Three infrared sensors in a floor-cleaning robot look out through a recess in its bumper wall, one straight ahead and one 44° to each side. This part closes the recess against dust and knocks, and should look black. Measured from the robot's upright axis and the floor, the recess has a ledge 2.2 mm wide at a radius of 167.6 mm, and the wall's face is at 169.75 mm. The recess is 27 mm high at that face and centred 58.5 mm up. Its edges close inward by 30°, and its half-round ends are centred 62.3° to each side. A notch in the middle of its lower edge is 4.2° wide and reaches down to 44.7 mm. We need 50,000 a year.

The part must pass infrared, hide what lies behind it and survive knocks. A dark infrared grade of PC does all three, and injection moulding gives the curve directly.

It is 1.8 mm thick. Glued on the ledge, its face comes to a radius of 169.4 mm, about 0.35 mm behind the wall's face, so flat furniture doesn't rub it. Its edges have the recess's 30° bevel, and at its face it is 26.4 mm high where the recess has 26.6, which leaves 0.1 mm above and below.

A square key, 4° wide, drops into the notch and centres the part. The key also takes the mould's gate. It ends at 45.3 mm, so 0.6 mm remains below it for the gate's stub, which needs no careful trimming.

Its half-round ends are centred 62.1° to each side, where the recess has 62.3°, which gives each end 0.7 mm of room. On the recess's own centres they would have only 0.1 mm, yet they lie 197 mm from the key. Shrinkage that is 0.1% off moves them by 0.2 mm in the part and as much in the wall, and the key has 0.3 mm of play each way. Together that is 0.7 mm. A part that is too long for its recess rides up the bevel and off the ledge.

CAD program (build123d, mm):

```python
"""Window."""

import math
from build123d import *

DRAFT = 0.6
BODY_R = 170
WINDOW_Z, WINDOW_H, WINDOW_ARC, WINDOW_BEVEL = 58.5, 27, 62.1, 30  # the recess's ends are centred at 62.3, so that a long part still seats
WINDOW_R = 169.4
WINDOW_T = 1.8
WINDOW_KEY = 2
WINDOW_SILL = 45.3


def spot(azimuth, r, along=0):
    a = math.radians(azimuth)
    return r * math.sin(a) + along * math.cos(a), along * math.sin(a) - r * math.cos(a)


def slope(degrees):
    return math.tan(math.radians(degrees))


def outline(points, r=0):
    """A polygon; a point (x, y, "arc") is the middle of an arc between its neighbours."""
    with BuildSketch() as sketch:
        with BuildLine():
            for before, here, after in zip([points[-1], *points], points, [*points[1:], points[0]]):
                if len(here) == 3:
                    ThreePointArc(before, here[:2], after)
                elif len(after) == 2:
                    Line(here, after)
        make_face()
        if r:
            fillet(sketch.vertices(), r)
    return sketch.sketch


def sector(r0, r1, first, last):
    middle = (first + last) / 2
    return outline([spot(first, r0), spot(first, r1), (*spot(middle, r1), "arc"), spot(last, r1), spot(last, r0), (*spot(middle, r0), "arc")])


def prism(sketch, z0, z1, draft=DRAFT):
    """The sketch stands at z0 and runs to z1. It narrows on the way by the draft, or widens if that is negative."""
    [face] = sketch.faces()
    solid = Solid.extrude(Pos(0, 0, z0) * face, (0, 0, z1 - z0))
    walls = [f for f in solid.faces() if abs(f.normal_at().Z) < 0.5]
    return solid.draft(walls, Plane((0, 0, z0), z_dir=(0, 0, z1 - z0)), draft) if draft else solid


def spun(profile, at=(0, 0), arc=360, start=0):
    """A profile (r, z) turned about the upright through at."""
    return Location((*at[:2], 0), (0, 0, start)) * Solid.revolve((Plane.XZ * outline(profile)).face(), arc, Axis.Z)


def pad(sketches, z0, z1, draft=DRAFT, mode=Mode.ADD):
    add([prism(s, z0, z1, draft) for s in (sketches if isinstance(sketches, list) else [sketches])], mode=mode)


def window_shape(height, r0, r1, bevel=WINDOW_BEVEL):
    """The window's bevelled band with half-round ends; height holds at the wall's face."""
    half = lambda r: height / 2 - (BODY_R - 0.25 - r) * slope(bevel)
    a, b = r0 - 1.5, r1 + 1
    middle = spun([(a, -half(a)), (b, -half(b)), (b, half(b)), (a, half(a))], arc=2 * WINDOW_ARC, start=-90 - WINDOW_ARC)
    section = (Plane.XZ * outline([(a, 0), (b, 0), (b, half(b)), (a, half(a))])).face()
    ends = [Rot(0, 0, s * WINDOW_ARC - 90) * Solid.revolve(section, 180, Axis((0, 0, 0), (-s, 0, 0))) for s in (1, -1)]
    return Pos(0, 0, WINDOW_Z) * (middle.fuse(*ends) & spun([(r0, -20), (r1, -20), (r1, 20), (r0, 20)], start=90)).solid()


with BuildPart() as window:
    add(window_shape(WINDOW_H - 0.2, WINDOW_R - WINDOW_T, WINDOW_R))
    pad(sector(WINDOW_R - WINDOW_T, WINDOW_R - 0.1, -WINDOW_KEY, WINDOW_KEY), WINDOW_SILL, WINDOW_SILL + 2, 0)  # a square key centres it

result = window.part
```
